- Shows a racing quadcopter's heading from the side, and meets the ground first when it lands upside down: 30 N sideways at the tip.
- It stands on a 2 mm top plate. Datum: frame middle on the plate's upper face, x forward.
- M3 × 8 screws with 5.7 mm heads pass down at (32.5, ±15) into threaded standoffs under the plate. They may hold this part as well.
- Plain 2.2 mm holes in the plate at (10, ±10) are free for M2 × 5 screws from below.
- The plate's front edge is hollowed to x = 32 on the centreline, and a camera housing stands in the hollow.
- The carrying box allows 50 mm above the plate.
- 150 a year.

A tumble loads the fin sideways, so it spreads into a wide foot. The blade is 39 mm high and tapers from 13.7 × 9.2 mm near the foot to 5.6 × 5.2 mm at the tip. Halfway up it measures about 9.7 × 7.2 mm with rounded corners, and 30 N at the tip gives 30 × 16.5 / 73 = 7 MPa. That is low even across printed layers.

The foot is 3.2 mm thick and follows the plate's hollow, clear of the camera housing. Its front lobes fall to 1.6 mm under the M3 heads, so an 8 mm screw still reaches 4.4 mm into the standoff. Those two screws do the holding. Two M2 screws from below form their own thread in 1.6 mm pilot holes and keep the rear of the foot down.

It is printed solid in PETG, standing on its foot. A hard crash can still crack it, and it is easily replaced.

The model, in build123d:

```python
"""Fin. About the top plate's middle, on its upper face."""

from math import atan2, cos, degrees, radians, sin, sqrt, tan
from build123d import *

M3_PRINTED = 3.4
VIDEO_SQUARE = 20  # standard M2 square of a digital video unit; its front holes also hold the fin
FRONT_POST = (32.5, 15)
POST_EAR_R = 3.8
TOP_BAY_R = 24.5
FIN_H = 39
FOOT_T, FOOT_EDGE_R = 3.2, 2.8
FOOT_LOBE_R, FOOT_WAIST, FOOT_NOTCH_X = 5.4, (20.5, 11.6), 12.5
FOOT_SEAT_T, FOOT_SEAT_SLOPE = 1.6, 15
FIN_PILOT_D = 1.6  # the M2 screws form their own thread
FOOT_LOBE_ARC, FOOT_EAR_ARC = (60, 235), 130  # where the round of the lobes ends
FIN_FLARE = [(2.6, 13, 29.5, 18, 6), (3.7, 13.4, 28.4, 12.4, 3.8), (6, 13.8, 27.5, 9.2, 2.2)]  # z, rear, front, width, corner radius
FIN_TIP, FIN_TIP_R = (FIN_H, 14.9, 20.5, 5.2, 2.2), 2
ON_BASE = (Align.CENTER, Align.CENTER, Align.MIN)


def both(*points):
    """Each point, and its twin on the right side."""
    return [(x, side * y) for x, y in points for side in (1, -1)]


def polar(start, length, angle):
    return (start[0] + length * cos(radians(angle)), start[1] + length * sin(radians(angle)))


BAY_X = FRONT_POST[0] + sqrt((TOP_BAY_R + POST_EAR_R) ** 2 - FRONT_POST[1] ** 2)  # centre of the hollow between the front ears
BAY_END = polar(FRONT_POST, POST_EAR_R, -degrees(atan2(FRONT_POST[1], BAY_X - FRONT_POST[0])))


def fin_section(z, rear, front, width, radius):
    return Pos((rear + front) / 2, 0, z) * RectangleRounded(front - rear, width, radius, mode=Mode.PRIVATE)


lobe = (VIDEO_SQUARE / 2, VIDEO_SQUARE / 2)
lobe_out, lobe_in = (polar(lobe, FOOT_LOBE_R, angle) for angle in FOOT_LOBE_ARC)
ear_out = polar(FRONT_POST, POST_EAR_R, FOOT_EAR_ARC)
flare, tip = [fin_section(*row) for row in FIN_FLARE], fin_section(*FIN_TIP)
with BuildPart() as piece:
    with BuildSketch():
        with BuildLine():
            RadiusArc((BAY_X - TOP_BAY_R, 0), BAY_END, TOP_BAY_R)
            ear_arc = RadiusArc(BAY_END, ear_out, -POST_EAR_R)
            lobe_arc = RadiusArc(lobe_out, lobe_in, -FOOT_LOBE_R)
            Spline(ear_out, FOOT_WAIST, lobe_out, tangents=(ear_arc % 1, lobe_arc % 0))
            Spline(lobe_in, (FOOT_NOTCH_X, 0), tangents=(lobe_arc % 1, (0, -1)), tangent_scalars=(1.3, 0.5))
            mirror(about=Plane.XZ)
        make_face()
    extrude(amount=FOOT_T)
    fillet(piece.faces().sort_by(Axis.Z)[-1].edges(), FOOT_EDGE_R)
    with Locations(*[(x, y, FOOT_SEAT_T) for x, y in both(FRONT_POST)]):  # the front lobes fall to their screw seats
        Cone(POST_EAR_R, POST_EAR_R + FOOT_T / tan(radians(FOOT_SEAT_SLOPE)), FOOT_T, align=ON_BASE, mode=Mode.SUBTRACT)
    loft(flare)
    loft([flare[-1], tip])
    fillet(piece.faces().sort_by(Axis.Z)[-1].edges(), FIN_TIP_R)
    with Locations(Plane.XY.offset(FOOT_T)):
        with Locations(*both(FRONT_POST)):
            Hole(M3_PRINTED / 2)
        with Locations(*both(lobe)):
            Hole(FIN_PILOT_D / 2)

result = piece.part
```
